To trim a chiller's cooling, a solenoid valve lets hot propane gas into the evaporator; this line joins the two. Take the mouth of the valve's outlet as zero. The evaporator's inlet mouth is 19 mm to the right, 210 mm forward and 25 mm up. Both are sockets that open upward, 6.2 mm in bore, each takes 8 mm of tube, and both are of metal that brazes. The case's side wall is 16 mm to the left and its roof 76 mm up. Design pressure is 30 bar. The gas pulses about every 30 s, and no joint may ever leak, as propane burns. The shop needs 2,000 a year.

Leak-free for life means brazed joints and as few of them as possible, so the line is one copper tube with a joint at each end only. Its 6 mm diameter leaves 0.1 mm of gap all round in the sockets, which draws the braze in.

With a 0.75 mm wall, 30 bar gives a hoop stress of 3.0 x 2.25 / 0.75 = 9 MPa, low even for copper softened by the torch.

Both sockets open upward, so the tube rises from the valve, runs forward and turns down into the inlet. Two bends of 12 mm radius, two diameters, suit a CNC bender. The run's centre is 45 mm above the valve's mouth, well under the roof. That height leaves 16 mm of straight tube at the shorter end, of which the socket takes 8 mm.

The model, in FreeCAD:

```python
"""Bypass line. The origin is the tube's end in the valve's socket, 8 mm below the outlet's mouth."""

import math

import FreeCAD as App
import Part
from FreeCAD import Vector

TANK_Y = 121
LINE = (6, 0.75)
SOCKET = 8
LINE_BEND = 12
COIL_IN = (-76, TANK_Y + 35)
COIL_TOP = 314
BYPASS_OVER = 352
REDUCER_HEAD = 18
VALVE = (-95, 366)
VALVE_Z = 237
VALVE_L = 70
BYPASS_ROUTE = [(*VALVE, VALVE_Z + VALVE_L - SOCKET), (*VALVE, BYPASS_OVER), (*COIL_IN, BYPASS_OVER), (*COIL_IN, COIL_TOP + REDUCER_HEAD - SOCKET)]


def fillet_polyline(points, radius):
    edges = []
    start = points[0]
    for before, corner, after in zip(points, points[1:], points[2:]):
        a = (before - corner).normalize()
        b = (after - corner).normalize()
        half = a.getAngle(b) / 2
        setback = radius / math.tan(half)
        middle = corner + (a + b).normalize() * (radius / math.sin(half) - radius)
        arc_start = corner + a * setback
        arc_end = corner + b * setback
        edges.append(Part.makeLine(start, arc_start))
        edges.append(Part.Arc(arc_start, middle, arc_end).toShape())
        start = arc_end
    edges.append(Part.makeLine(start, points[-1]))
    return Part.Wire(edges)


def swept(path, start, direction, d, wall):
    outer = Part.Wire(Part.makeCircle(d / 2, start, direction))
    inner = Part.Wire(Part.makeCircle(d / 2 - wall, start, direction))
    return path.makePipeShell([outer], True, False).cut(path.makePipeShell([inner], True, False))


def bent_tube(route, bend, d, wall):
    """A tube through the corners of a route, with its first end at the origin."""
    points = [Vector(*p) - Vector(*route[0]) for p in route]
    path = fillet_polyline(points, bend)
    return swept(path, points[0], points[1] - points[0], d, wall)


result = bent_tube(BYPASS_ROUTE, LINE_BEND, *LINE)
Part.show(result)
```
